Body of a pneumatic two-jaw gripper: cylinder, jaw bearings and robot mount in one. Heights count from its lower edge, x from the centre.

- Oval piston 67.6 x 49.6 mm, 24 high, stroke 45.4, on a central 16 mm rod; 8 bar.
- Rod bush 28 x 11 mm under the cylinder floor, held by a DIN 472 circlip 28 x 1.2; below it a rod seal 16 x 22 x 5.5, the lowest 1.5 mm of it a wiper lip that hangs into the rod's hole.
- Jaws 35.9 mm wide swing out sideways on pivots at x ±37, height 35, in flanged bushes 14 x 16 x 10. 8.2 kN a pivot at 8 bar, with the jaws parallel and one alone on the part.
- Four sliding shoes, 12.95 mm wide and 20 long, the ends of their backs bevelled 4.5 x 2.6, at x ±17.5, reaching 22.6 mm either side of the mid-plane; centres travel from height 16.6 to 62.
- Cover 69 mm wide and 8.7 thick on top, held by four M5 on 58 x 48, with a 7 mm spigot and a 2 mm stop boss below that, under a flat adapter with four M8 on 85 x 42 and 12 H7 sleeves.
- Two air holes in the adapter at x ±42.5, 7 mm forward; G1/8 hoses in front.
- Two round 4 mm switches for C-slots.
- Other mounting, at x ±41, height 92.5: M6 screws from the front, or M8 with 12 H7 sleeves from behind.
- Sensor kit on M5: at x ±41, height 20, front and rear, and from below at x 0, 24 mm either side of the mid-plane.
- Room: 115 x 68 x 210 mm. 5 to 90 °C. 600 a year.

The body holds pressure, guides the shoes and hangs on a robot, so I want it light and stiff: 7075-T6, hard anodised for the sliding faces. At 600 a year it is milled from solid, without a casting pattern.

It measures 100 x 60 x 185 mm. The 68 x 50 mm bore leaves 5 mm front and rear. Beside the switch pockets the wall drops to 1.9 mm, beside the port drillings to 2.0, and between the lower air window and the right cross hole under it to 1.7, but only in places a few millimetres wide, which 8 bar hardly loads.

The jaw opening is 37 mm wide and runs right through, so the jaws can swing out. Its cheeks are 11.5 mm thick and hold the 10 mm bushes. Four grooves, 13 mm wide and 4.2 deep, take the shoes. They run out at the top in a 12.5 mm radius, sunk 1 mm to clear the shoe's end.

The upright air channels start in the top face under the adapter's holes. M8 threads there admit a 6.8 mm drill that reaches the cylinder floor. The spigot's seat is 0.4 mm wider all round than the bore, so the piston seal passes the upper air window untouched.

The model, in CadQuery:

```python
"""Housing."""

from math import cos, radians, sin, tan
import cadquery as cq

M5, M8, M10, G18 = 5, 8, 10, 9.73  # G18 is G1/8 to ISO 228
PITCH = {M5: 0.8, M8: 1.25, M10: 1.5, G18: 0.907}
TAP_DRILL = {M5: 4.2, M8: 6.8, M10: 8.5, G18: 8.8}
TAP_ROOM = 3  # pitches of drilled hole under a blind thread
LEAD = 0.5  # lead-in chamfer
BREAK = 0.3  # edge break
WIDTH, DEPTH, HEIGHT = 100, 60, 185
BEVEL, CORNER = 2, 9
OPENING_W, OPENING_H = 37, 71
PIVOT_X = 37
PIVOT_Z = 35
PIVOT_MOUTH_D = 14.3
PIN_X = 17.5  # drive pins and their guide grooves
GROOVE_W, GROOVE_DEPTH = 13, 4.2  # the width as anodised
GROOVE_TOP, GROOVE_RUNOUT_D, GROOVE_RELIEF = 63.7, 25, 1  # the run-out is sunk to clear the shoe's end
SEAM_Z, SEAM_DEPTH = 62, 0.15
CROSS_X, CROSS_Z, CROSS_BORE_D, CROSS_BORE_DEPTH = 41, 92.5, 11.2, 8.5  # for ISO 4762 M6
CROSS_THREAD = 18  # M8 from behind
KIT_X, KIT_Z, KIT_Y, KIT_THREAD = 41, 20, 24, 8  # M5 for the sensor kit, through and under the cheeks
MOUNT_X, MOUNT_Y, MOUNT_THREAD = 42.5, 21, 18  # M8 in the top face
SLEEVE_D, SLEEVE_SEAT = 12, 3  # H7 seats for the adapter's centring sleeves
COVER_W, COVER_SEAT, COVER_GAP = 69, 9, 0.4
COVER_Z = HEIGHT - COVER_SEAT
SPIGOT_H = 7
STOP_H = 2
COVER_SCREW_X, COVER_SCREW_Y, COVER_THREAD = 29, 24, 10
BORE_L, BORE_W, STROKE = 68, 50, 45.4
BORE_LEAD, BORE_LEAD_ANGLE = 0.4, 30  # lead-ins for the seals: into the spigot's seat, and from there into the bore
BORE_LEAD_H = BORE_LEAD / tan(radians(BORE_LEAD_ANGLE))
PISTON_H = 24
BORE_TOP = COVER_Z - SPIGOT_H
FLOOR_Z = BORE_TOP - STOP_H - PISTON_H - STROKE
SIDE_PLAY = 0.1
ROD_BUSH_D = 28
ROD_BUSH_L = 11
CLIP_GROOVE_D, CLIP_GROOVE_W, CLIP_LAND = 29.4, 1.3, 2.1  # DIN 472
CLIP_Z = FLOOR_Z - CLIP_LAND - CLIP_GROOVE_W
ROD_BUSH_Z = CLIP_Z - ROD_BUSH_L
ROD_SEAL_D = 22
ROD_SEAL_SEAT = 4.5
ROD_HOLE_D = 19
JAW_W = 35.9
PIVOT_BUSH_D = 16
PIVOT_BUSH_L = 10
FLANGE_T = 1
FLANGE_SINK_D = 22.5
FLANGE_Y = (JAW_W + SIDE_PLAY) / 2
BUSH_LEAD, PULLER_ROOM = 0.8, 1  # a puller's claws reach behind the front bushes
PORT_X, PORT_Z, PORT_THREAD, PORT_DRILLED = 31.5, 150, 8.5, 10  # G1/8 ports to ISO 1179, their depths
CHANNEL_X, CHANNEL_Y, DIRECT_THREAD = 42.5, -7, 13  # begin as hose-free ports, M8 so that a drill reaches their depth
LINK_D, LINK_ANGLE = 3, 30  # slanted drilling from port to channel
LINK_L = (DEPTH / 2 + CHANNEL_Y) / cos(radians(LINK_ANGLE))
LINK_X = CHANNEL_X - LINK_L * sin(radians(LINK_ANGLE))
WINDOW_D, WINDOW_H, WINDOW_BITE = 32, 3, 1.6  # opens a channel into the bore
WINDOW_Z = {-1: BORE_TOP - WINDOW_H, 1: FLOOR_Z}
CHANNEL_END = {-1: PORT_Z - LINK_D, 1: FLOOR_Z + WINDOW_H - LEAD}
SLOT_X, SLOT_Y, SLOT_D, SLOT_MOUTH, SLOT_END = 21, 27.4, 4.2, 3, 118  # for round switches of 4
ENTRY_W, ENTRY_DEPTH = 5, 4.8  # pockets under the slots let a switch in while the gripper stays mounted
SWITCH_L = 22
CABLE_BEND_R = 8
CABLE_WAY_DEPTH = 4
CABLE_Z = {1: 80, -1: 150}  # where they leave the left side
UP = (True, True, False)
SIDES = (1, -1)


def on_face(point, outward):
    """A place on a face, its z axis pointing out of the metal."""
    return cq.Location(cq.Plane(point, normal=outward))


def hole(d, depth, lead=0):
    """Cutter for a hole with a chamfered mouth, down from the origin."""
    cutter = cq.Workplane().circle(d / 2).extrude(-depth)
    if lead:
        cutter = cutter.union(cq.Solid.makeCone(d / 2 + lead, d / 2, lead, dir=cq.Vector(0, 0, -1)))
    return cutter


def tapped_hole(size, depth, lead=LEAD):
    """A blind thread with the tap drill's hole under it."""
    return hole(size, depth, lead).union(hole(TAP_DRILL[size], depth + TAP_ROOM * PITCH[size]))


def drilled_hole(d, depth):
    """A blind hole that ends in the drill's 118 degree point."""
    point = cq.Solid.makeCone(d / 2, 0, d / 2 / tan(radians(59)), cq.Vector(0, 0, -depth), cq.Vector(0, 0, -1))
    return hole(d, depth).union(point)


def cut_at(body, cutter, *places):
    """The body with the cutter taken out of it at each place."""
    cutters = cq.Workplane().pushPoints(places).eachpoint(lambda place: cutter.val().moved(place), True)
    return body.cut(cutters)


def oval(z, inset=0):
    """The bore's outline at height z, drawn in by inset."""
    return cq.Workplane("XY", origin=(0, 0, z)).slot2D(BORE_L - 2 * inset, BORE_W - 2 * inset)


def window_centre(side):
    """Centre of the round cut that reaches from the bore into an air channel."""
    channel = cq.Vector(side * CHANNEL_X, CHANNEL_Y, 0)
    outward = (channel - cq.Vector(side * (BORE_L - BORE_W) / 2, 0, 0)).normalized()
    return channel - outward * ((WINDOW_D + TAP_DRILL[M8]) / 2 - WINDOW_BITE)


def cable_way(side):
    """A lead's groove, from its C-slot round the bend to the left side."""
    x, z, r = side * SLOT_X, CABLE_Z[side], SLOT_MOUTH / 2
    bend_x, bend_z, start_z = x - CABLE_BEND_R, z + side * CABLE_BEND_R, z + side * 2 * CABLE_BEND_R
    return (
        cq.Workplane("XZ", origin=(0, DEPTH / 2, 0))
        .moveTo(x + r, start_z)
        .lineTo(x + r, bend_z)
        .tangentArcPoint((bend_x, z - side * r), relative=False)
        .lineTo(-WIDTH / 2, z - side * r)
        .lineTo(-WIDTH / 2, z + side * r)
        .lineTo(bend_x, z + side * r)
        .tangentArcPoint((x - r, bend_z), relative=False)
        .lineTo(x - r, start_z)
        .close()
        .extrude(CABLE_WAY_DEPTH)
    )


half_w, half_d, floors = WIDTH / 2, DEPTH / 2, OPENING_W + 2 * GROOVE_DEPTH
front, rear, below = (0, -1, 0), (0, 1, 0), (0, 0, -1)
part = (
    cq.Workplane()
    .box(WIDTH, DEPTH, HEIGHT, centered=UP)
    .edges("<Z and |Y")
    .chamfer(CORNER)
    .faces("|Y")
    .edges("not >Z")
    .chamfer(BEVEL)
)

# Jaw opening, with two guide grooves in each cheek
part = part.cut(cq.Workplane().box(WIDTH, OPENING_W, OPENING_H, centered=UP))
for s in SIDES:
    for t in SIDES:
        groove = cq.Workplane("YZ", origin=(s * PIN_X, 0, 0))
        part = part.cut(
            groove.center(t * (floors - GROOVE_RUNOUT_D) / 2, 0)
            .slot2D(2 * GROOVE_TOP + GROOVE_RUNOUT_D, GROOVE_RUNOUT_D, 90)
            .extrude(GROOVE_W / 2, both=True)
        )
        groove = cq.Workplane("YZ", origin=(s * PIN_X, 0, 0))
        part = part.cut(
            groove.center(t * (floors + 2 * GROOVE_RELIEF - GROOVE_RUNOUT_D) / 2, GROOVE_TOP)
            .circle(GROOVE_RUNOUT_D / 2)
            .extrude(GROOVE_W / 2, both=True)
        )
part = part.cut(
    cq.Workplane()
    .rarray(2 * PIN_X, 1, 2, 1)
    .rect(GROOVE_W + 2 * BREAK, floors + 2 * BREAK)
    .extrude(BREAK, taper=45)
)

# Cover seat and oval cylinder
part = part.cut(
    cq.Workplane("XY", origin=(0, 0, COVER_Z)).box(COVER_W + 2 * COVER_GAP, DEPTH, COVER_SEAT, centered=UP)
)
cover_screws = [(s * COVER_SCREW_X, t * COVER_SCREW_Y, COVER_Z) for s in SIDES for t in SIDES]
part = cut_at(part, tapped_hole(M5, COVER_THREAD, BREAK), *cover_screws)
part = part.cut(oval(FLOOR_Z).extrude(COVER_Z - FLOOR_Z))

# The spigot's seat is wider than the bore, so the piston seal goes in clear of the upper window's edge
part = part.cut(oval(WINDOW_Z[-1], -BORE_LEAD).extrude(COVER_Z - WINDOW_Z[-1]))
for z, inset in ((COVER_Z, -BORE_LEAD), (WINDOW_Z[-1], 0)):
    part = part.cut(cq.Solid.makeLoft([oval(z - BORE_LEAD_H, inset).val(), oval(z, inset - BORE_LEAD).val()]))

# Seats of the rod bush, its circlip and the rod seal
part = cut_at(part, hole(ROD_BUSH_D, FLOOR_Z - ROD_BUSH_Z, BREAK), (0, 0, FLOOR_Z))
part = cut_at(part, hole(ROD_HOLE_D, FLOOR_Z - OPENING_H), (0, 0, FLOOR_Z))
part = part.cut(cq.Workplane("XY", origin=(0, 0, CLIP_Z)).circle(CLIP_GROOVE_D / 2).extrude(CLIP_GROOVE_W))
part = cut_at(part, hole(ROD_SEAL_D, ROD_SEAL_SEAT, LEAD), (0, 0, ROD_BUSH_Z))

# Air ways: port, slanted link, upright channel, window into the bore
for s in SIDES:
    port = on_face((s * PORT_X, -half_d, PORT_Z), front)
    part = cut_at(part, hole(G18, PORT_THREAD, BREAK), port)
    part = cut_at(part, drilled_hole(TAP_DRILL[G18], PORT_DRILLED), port)
    slant = (-s * sin(radians(LINK_ANGLE)), -cos(radians(LINK_ANGLE)), 0)
    part = cut_at(part, hole(LINK_D, LINK_L), on_face((s * LINK_X, -half_d, PORT_Z), slant))
    channel_mouth = (s * CHANNEL_X, CHANNEL_Y, HEIGHT)
    part = cut_at(part, hole(M8, DIRECT_THREAD, BREAK), channel_mouth)
    part = cut_at(part, drilled_hole(TAP_DRILL[M8], HEIGHT - CHANNEL_END[s]), channel_mouth)
    centre = window_centre(s)
    part = part.cut(
        cq.Workplane("XY", origin=(centre.x, centre.y, WINDOW_Z[s])).circle(WINDOW_D / 2).extrude(WINDOW_H)
    )

# Pivot bush seats, in line from behind; the bushes go in from the jaw opening
pivots = [on_face((s * PIVOT_X, half_d, PIVOT_Z), rear) for s in SIDES]
part = cut_at(part, hole(PIVOT_BUSH_D, half_d + FLANGE_Y + PIVOT_BUSH_L + PULLER_ROOM, BREAK), *pivots)
part = cut_at(part, hole(PIVOT_MOUTH_D, DEPTH), *pivots)
flanges = [
    on_face((s * PIVOT_X, t * (FLANGE_Y + FLANGE_T), PIVOT_Z), (0, -t, 0)) for s in SIDES for t in SIDES
]
part = cut_at(part, cq.Workplane().circle(FLANGE_SINK_D / 2).extrude(FLANGE_T), *flanges)
part = cut_at(part, hole(PIVOT_BUSH_D, BUSH_LEAD, BUSH_LEAD), *flanges)

# Mounting from the top, from the front and from behind
mounts = [(s * MOUNT_X, t * MOUNT_Y, HEIGHT) for s in SIDES for t in SIDES]
part = cut_at(part, hole(SLEEVE_D, SLEEVE_SEAT, BREAK), *mounts)
part = cut_at(part, tapped_hole(M8, MOUNT_THREAD, 0), *mounts)
cross_front = [on_face((s * CROSS_X, -half_d, CROSS_Z), front) for s in SIDES]
part = cut_at(part, hole(CROSS_BORE_D, CROSS_BORE_DEPTH), *cross_front)
part = cut_at(part, hole(TAP_DRILL[M8], DEPTH), *cross_front)
cross_rear = [on_face((s * CROSS_X, half_d, CROSS_Z), rear) for s in SIDES]
part = cut_at(part, hole(SLEEVE_D, SLEEVE_SEAT, BREAK), *cross_rear)
part = cut_at(part, hole(M8, CROSS_THREAD), *cross_rear)

# Threads for the sensor kit
part = cut_at(
    part, hole(M5, half_d), *[on_face((s * KIT_X, t * half_d, KIT_Z), (0, t, 0)) for s in SIDES for t in SIDES]
)
part = cut_at(part, tapped_hole(M5, KIT_THREAD), *[on_face((0, t * KIT_Y, 0), below) for t in SIDES])

# C-slots for the switches, their entry pockets, and the grooves for their leads
part = cut_at(part, hole(SLOT_D, COVER_Z - SLOT_END), *[(s * SLOT_X, SLOT_Y, COVER_Z) for s in SIDES])
part = part.cut(
    cq.Workplane("XZ", origin=(0, half_d, 0))
    .pushPoints([(s * SLOT_X, (COVER_Z + SLOT_END) / 2) for s in SIDES])
    .rect(SLOT_MOUTH, COVER_Z - SLOT_END)
    .extrude(half_d - SLOT_Y)
)
part = part.cut(
    cq.Workplane("XZ", origin=(0, half_d, 0))
    .pushPoints([(s * SLOT_X, SLOT_END - SWITCH_L / 2) for s in SIDES])
    .slot2D(SWITCH_L + ENTRY_W, ENTRY_W, 90)
    .extrude(ENTRY_DEPTH)
)
for s in SIDES:
    part = part.cut(cable_way(s))

# The fine line across the front
part = part.cut(
    cq.Workplane("YZ").center(-half_d, SEAM_Z).polygon(4, 2 * SEAM_DEPTH).extrude(half_w, both=True)
)

result = part
```
